Job: the last gear of a robot vacuum's side-brush drive, which also carries the brush. Heights are from the floor, on the brush axis.

A sintered bush, 8 mm bore, sits at z 13.2 to 19.2. The driving pinion is nylon, 10 teeth, module 0.5, shift +0.4, 14 mm away, at z 19.4 to 23.6; the ratio must be 4.6. The pinion's large wheel passes over this gear at z 23.6. A stop on the lid comes down to z 23.5, between 3.4 and 5 mm from the axis.

The brush's hub comes from below. It has a 5.5 mm square socket from z 8.0 to its top face at z 11.6, and one 2.2 × 6.5 screw whose head bears at z 6.8. The gear goes into its bush from above. It turns at 200 rpm, with 0.12 N m at a jam. Hair and grit lie below the bush. Make it for 100,000 robots a year.

Wheel, shaft and brush seat are one acetal moulding, because acetal suits both the bush and the nylon pinion. A ratio of 4.6 to 10 teeth means 46, and they end at z 23.3, clear of the wheel above.

The journal is 7.9 mm in the 8 mm bush. Below it the shaft narrows to a shoulder at z 11.6, on which the hub seats. A 5.4 mm square runs on to z 8.6, 0.6 mm short of the socket's floor, so the screw clamps the hub on the shoulder and not on the square's end. The square's rounded corners lie inside the journal's circle, which lets the gear drop through its bush. At a jam the square sees about 4 MPa in torsion.

The screw gets a pilot 6 mm deep. The shaft is hollow from above down to z 16, and the wheel's face is recessed by 2 mm, to avoid thick sections. The rim of the hollow meets the lid's stop with 0.2 mm of play.

CAD program (build123d, mm):

```python
"""Side gear."""

import math
from build123d import *

def both(*points):
    """Each point on the right, then on the left."""
    return [(side * x, y) for x, y in points for side in (1, -1)]


def polar(r, angle, centre=(0, 0)):
    return (centre[0] + r * math.cos(math.radians(angle)), centre[1] + r * math.sin(math.radians(angle)))


def slope(angle):
    return math.tan(math.radians(angle))


DRAFT = 1
RIB_DRAFT = 0.5
BIG, SMALL = 2.9, 2.2  # thread-forming screws
PILOT = {BIG: 2.3, SMALL: 1.7}
SIDE_STAGES = [(0.5, 10, 56, 0.4), (0.5, 10, 46, 0.4)]


def disc(r, at=((0, 0),)):
    with BuildSketch() as sketch:
        with Locations(*at):
            Circle(r)
    return sketch.sketch


def rect(x0, x1, y0, y1, r=0, mirrored=False):
    """A rectangle between these lines, with round corners; mirrored: also on the other side of x = 0."""
    centre = ((x0 + x1) / 2, (y0 + y1) / 2)
    with BuildSketch() as sketch:
        with Locations(*(both(centre) if mirrored else [centre])):
            RectangleRounded(abs(x1 - x0), abs(y1 - y0), r) if r else Rectangle(abs(x1 - x0), abs(y1 - y0))
    return sketch.sketch


def teeth(stage, pinion):
    """Involute teeth of 20 degrees. A pinion has a tooth on +x, a wheel a gap on -x."""
    module, count, shift = (stage[0], stage[1], stage[3]) if pinion else (stage[0], stage[2], -stage[3])
    pitch = module * count / 2
    base, tip, root = pitch * math.cos(math.radians(20)), pitch + module * (0.9 + shift), pitch - module * (1.25 - shift)
    involute = lambda angle: math.tan(angle) - angle
    half = lambda r: math.degrees((math.pi / 2 + 2 * shift * slope(20) - 0.08) / count + involute(math.radians(20)) - involute(math.acos(min(base / r, 1))))
    radii, step, edges = (max(base, root), 0.6 * max(base, root) + 0.4 * tip, tip), 360 / count, []
    for k in range(count):
        middle = k * step + (0 if pinion else 180 + step / 2)
        up, down = ([polar(r, middle + way * half(r)) for r in radii] for way in (-1, 1))
        edges += [Edge.make_three_point_arc(*up), Edge.make_line(up[2], down[2]), Edge.make_three_point_arc(*down[::-1])]
        floor = [down[0], *([polar(root, middle + half(base)), polar(root, middle + step - half(base))] if root < base else []), polar(radii[0], middle + step - half(radii[0]))]
        edges += [Edge.make_line(a, b) for a, b in zip(floor, floor[1:])]
    return Sketch([Face(Wire(edges))])


def pad(outline, z0, z1, draft=DRAFT, mode=Mode.ADD, on=Location()):
    """Extrudes the outline from z0 to z1; the draft narrows it toward z1."""
    return extrude(outline.moved(on * Pos(0, 0, z0)), abs(z1 - z0), dir=Plane(on).z_dir * math.copysign(1, z1 - z0), taper=draft, mode=mode)


def pocket(outline, z0, z1, draft=DRAFT, on=Location()):
    return pad(outline, z0, z1, draft, Mode.SUBTRACT, on)


def spun(profile, at=((0, 0),), mode=Mode.ADD, rounds=(), on=Location()):
    """Revolves a profile of (r, z) about upright axes; rounds: (corner, radius)."""
    with BuildPart() as body:
        with BuildSketch(Plane.XZ) as section:
            with BuildLine():
                Polyline(*profile, close=True)
            make_face()
            for corner, radius in rounds:
                fillet(section.vertices().sort_by_distance((*profile[corner], 0))[0], radius)
        revolve(axis=Axis.Z)
    copies = [body.part.moved(on * Pos(*p)) for p in at]
    return Compound(copies) if mode == Mode.PRIVATE else add(copies, mode=mode)


def pilots(at, mouth, floor, screw, on=Location()):
    """Pilot holes with a lead-in."""
    r, way = PILOT[screw] / 2, math.copysign(1, floor - mouth)
    spun([(0, mouth), (r + 0.4, mouth), (r, mouth + way * 0.5), (r - 0.04, floor), (0, floor)], at, Mode.SUBTRACT, on=on)


def recess(outer, inner, mouth, floor):
    """Cores a gear between its hub and its rim."""
    spun([(inner, mouth), (outer, mouth), (outer - 0.3, floor), (inner + 0.3, floor)], mode=Mode.SUBTRACT)


def root_r(stage):
    return stage[0] * (stage[2] / 2 - 1.25 - stage[3])


SIDE_MESH = (19.4, 23.6, 26.8)
SIDE_SQUARE, SIDE_SQUARE_Z, SIDE_SLEEVE_Z = 5.4, 8.6, 12
SIDE_SHOULDER_Z = SIDE_SLEEVE_Z - 0.4

top, half = SIDE_MESH[1] - 0.3, SIDE_SQUARE / 2
with BuildPart() as gear:
    pad(teeth(SIDE_STAGES[1], False), SIDE_MESH[0], top, 0)
    spun([(0, SIDE_SHOULDER_Z), (3.6, SIDE_SHOULDER_Z), (3.95, SIDE_MESH[0] - 6.2), (3.95, SIDE_MESH[0]), (0, SIDE_MESH[0])])
    pad(rect(-half, half, -half, half, 0.8), SIDE_SHOULDER_Z, SIDE_SQUARE_Z, RIB_DRAFT)
    recess(root_r(SIDE_STAGES[1]) - 1.3, 5.4, top, top - 2)
    pocket(disc(2.2), top, SIDE_SQUARE_Z + 7.4)
    pilots([(0, 0)], SIDE_SQUARE_Z, SIDE_SQUARE_Z + 6, SMALL)

result = gear.part
```
